A cutting head of 11 kg hangs from a vertical shaft and is turned by hand on two 6203 ball bearings. Something must hold their inner rings apart on the 17 mm shaft. From the lower bearing's upper face to the upper bearing's lower face is 72 mm, the same distance that a separate spacer keeps between the outer rings. A shaft nut clamps both inner rings and this part against a shoulder. The inner rings' faces end at about 24 mm diameter, and the outer spacer's bore is 35 mm. The space is closed and dry. One goes into each machine, 150 a year.

Length is what counts here. If this spacer were shorter than the outer one, the nut would load the balls against each other and the head would turn stiffly. So both are 72 mm, and the ends are faced square. The drawn length alone doesn't secure this: at an ordinary turning tolerance of ±0.3 mm each, the two could differ by 0.6 mm, and the bearings' end play is only about 0.1 mm. Before blackening, the two spacers of each machine are therefore ground together to 72 mm, equal within 0.02 mm, and wired together as a pair until they are fitted. This one leaves the lathe at 72.5 mm, so even the shortest, at 72.2 mm, has 0.1 mm to grind off each end. The outer spacer's designer is asked for the same 0.5 mm and the same grinding.

The outside is 22 mm, which bears fully on the inner rings and stays 6.5 mm clear of the outer spacer all round. The bore is 17.2 mm, so it slides over the shaft and leaves the centring to the bearings. That leaves a ring of 148 mm², on which each kilonewton of clamping puts only 7 MPa.

Mild steel S235 is therefore ample. Bright 22 mm bar already has the right outside, so the lathe only faces and drills it. The edges have 0.3 mm chamfers, cut again where the grinding has taken them off, so no burr gets under a ring, and the part is blackened.

CAD program (FreeCAD, mm):

```python
"""Inner spacer. z = 0 is the middle of the lower bearing, so the spacer stands from z = 6 to z = 78."""

import FreeCAD as App
import Part
from FreeCAD import Vector

SWIVEL_BEARING = (17, 40, 12)
SWIVEL_Z = (-10, 90)
SWIVEL_SEAT = SWIVEL_Z[0] + 4

outside = 22
bore = SWIVEL_BEARING[0] + 0.2

# Finished length: turned 0.5 longer, then ground together with the outer spacer, equal within 0.02
start = SWIVEL_SEAT + SWIVEL_BEARING[2]
end = SWIVEL_Z[1] - SWIVEL_BEARING[2]
spacer = Part.makeCylinder(outside / 2, end - start, Vector(0, 0, start))
spacer = spacer.cut(Part.makeCylinder(bore / 2, end - start + 2, Vector(0, 0, start - 1)))

# lead-in chamfers at both ends
spacer = spacer.makeChamfer(0.3, [e for e in spacer.Edges if isinstance(e.Curve, Part.Circle)])

result = spacer
Part.show(result)
```
